Four braces stiffen a welded robot pedestal, one in the middle of each side of its column. Take the foot of the column's face as the datum.

- The column's face rises 325 mm at a right angle to the foot plate, and ends under a top plate.
- The foot plate runs 157 mm out from the face, the top plate 67 mm. The brace must leave room for a weld on both.
- The column's own weld beads run along both corners and may not be ground away.
- Load: up to 9 kN up or down, reversing, from a tilting moment of 2.6 kN m.
- People reach past the outer edge when they fit the cables.
- Number needed: 1,200 a year.

A flat plate welded on three sides carries this load in its own plane. It is laser-cut from 12 mm S235 and painted with the pedestal.

The foot is 135 mm long and the head 58, which leaves ledges of 22 and 9 mm for the welds. The free edge rises 12 mm square from the foot, so it doesn't end in a thin point, and then slopes to the head.

Both inner corners are cut off 10 by 10 mm and clear the column's beads. That leaves 48 mm of contact at the head: 9,000 / (12 × 48) = 16 MPa. The free edge is broken by 0.4 mm for hands and paint; the welded edges stay as cut.

The model, in build123d:

```python
"""Gusset, lying flat: from the foot of the column's face, X runs outward and Y up the column; Z is the plate's thickness."""

import math
from functools import cache
from build123d import *

def top(x=0, y=0, z=0):
    return Plane((x, y, z), (1, 0, 0), (0, 0, 1))


def outline(points, radius=0):
    """A polygon with rounded corners; a point's third number is its own radius."""
    runs = []
    for k, point in enumerate(points):
        a, b, c = (Vector(*points[(k + i) % len(points)][:2]) for i in (-1, 0, 1))
        r = point[2] if len(point) > 2 else radius
        u, v = (a - b).normalized(), (c - b).normalized()
        half = math.radians(u.get_angle(v)) / 2
        leg = r / math.tan(half)
        runs.append((b + u * leg, b + (u + v).normalized() * (r / math.sin(half) - r), b + v * leg) if r else (b,))
    edges = []
    for run, following in zip(runs, runs[1:] + runs[:1]):
        if len(run) == 3:
            edges.append(Edge.make_three_point_arc(*run))
        if (run[-1] - following[0]).length > 1e-6:
            edges.append(Edge.make_line(run[-1], following[0]))
    return Face(Wire(edges))


EDGE = 0.4  # the stand's cut edges are broken before it is painted
COLUMN_H = 325
GUSSET_T, GUSSET_FOOT, GUSSET_HEAD = 12, 135, 58


def pad(face, sketch, length, mode=Mode.ADD):
    extrude(face * sketch, length, dir=face.z_dir, mode=mode)


GUSSET_EDGE = [(GUSSET_FOOT, 0), (GUSSET_FOOT, 12), (GUSSET_HEAD, COLUMN_H)]  # the side that is not welded
GUSSET_OUTLINE = outline([(10, 0), *GUSSET_EDGE, (10, COLUMN_H), (0, COLUMN_H - 10), (0, 10)])


@cache
def make_gusset():
    with BuildPart() as part:
        pad(top(), GUSSET_OUTLINE, GUSSET_T)
        chamfer([edge for edge in edges().filter_by(Axis.Z, reverse=True) if edge.bounding_box().min.X > GUSSET_HEAD - 1], EDGE)
    return part.part


result = make_gusset()
```
